Each syringe on our pump is held down by a plate on a sprung post; please design the post. Heights are from the top of the syringe block, where the plate rests when closed.

The plate is 3.2 mm thick with a 4.1 mm hole, and a knob tapped M4, 7 mm deep, goes on top. Below, the post slides and turns in a bronze guide of 6.01 mm bore, whose foot is at -46. A spring around it presses down on an M6 washer 1.6 mm thick. The lift of 34 mm must end when that washer meets the guide. The case floor is at -85.

The spring pulls with 6.7 N when closed and 15.5 N at full lift. On the largest barrel it is 15.4 N, acting 20.5 mm to the side of the post. Oil, splashes and ethanol reach it. Two per pump make 2,400 a year.

Lift and floor fix the length. The washer's top must lie 34 mm below the guide's foot, at -80, so its underside is at -81.6. There I cut a groove, 5 mm in diameter, for a standard E-clip. The tip goes on to -83.8, which leaves 1.2 mm above the floor.

The shank is ground to 5.97 mm, for 0.04 mm of play in the guide. Its upper end is a shoulder at height 0, and above it stands a 9 mm M4 stud. The knob pulls the plate onto the shoulder, so the three move as one, and 5.8 mm of the thread is left for the knob.

The side load bends the post with 15.4 x 20.5 = 316 N mm. If the thread's 3.1 mm core carried that alone, it would see about 108 MPa, which stainless 303 bears. It also needs no coating against ethanol.

I turn it from bar and grind it centreless.

CAD program (OpenSCAD, mm):

```openscad
// Clamp post.

$fn = 96;

AXIS_H = 11;
HOLDER_TOP = 15.5;
PLAY = 0.03;
POST_D = 6;
LIFT = 34;
POST_THREAD = 9;
THREAD_D = 4;
GUIDE_L = 40;
GUIDE_SEAT = 20.5;
POST_TIP = 2.2;
CLIP_D = 5;
CLIP_T = 0.7;
WASHER_T = 1.6;
CHAMFER = 0.5;
GUIDE_FOOT = HOLDER_TOP + AXIS_H + GUIDE_L - GUIDE_SEAT;  // below the holder's top
POST_FOOT = GUIDE_FOOT + LIFT + WASHER_T;

module post() {
    r = (POST_D - PLAY) / 2;
    thread_r = THREAD_D / 2;
    clip_r = CLIP_D / 2;
    bottom = -POST_FOOT - POST_TIP;
    groove = -POST_FOOT - CLIP_T - 0.05;

    rotate_extrude()
        polygon([
            [0, bottom],
            [r - CHAMFER, bottom],
            [r, bottom + CHAMFER],
            // groove for clip DIN 6799-5
            [r, groove],
            [clip_r, groove],
            [clip_r, -POST_FOOT],
            [r, -POST_FOOT],
            // shoulder and thread
            [r, 0],
            [thread_r, 0],
            [thread_r, POST_THREAD - CHAMFER],
            [thread_r - CHAMFER, POST_THREAD],
            [0, POST_THREAD]
        ]);
}

post();
```
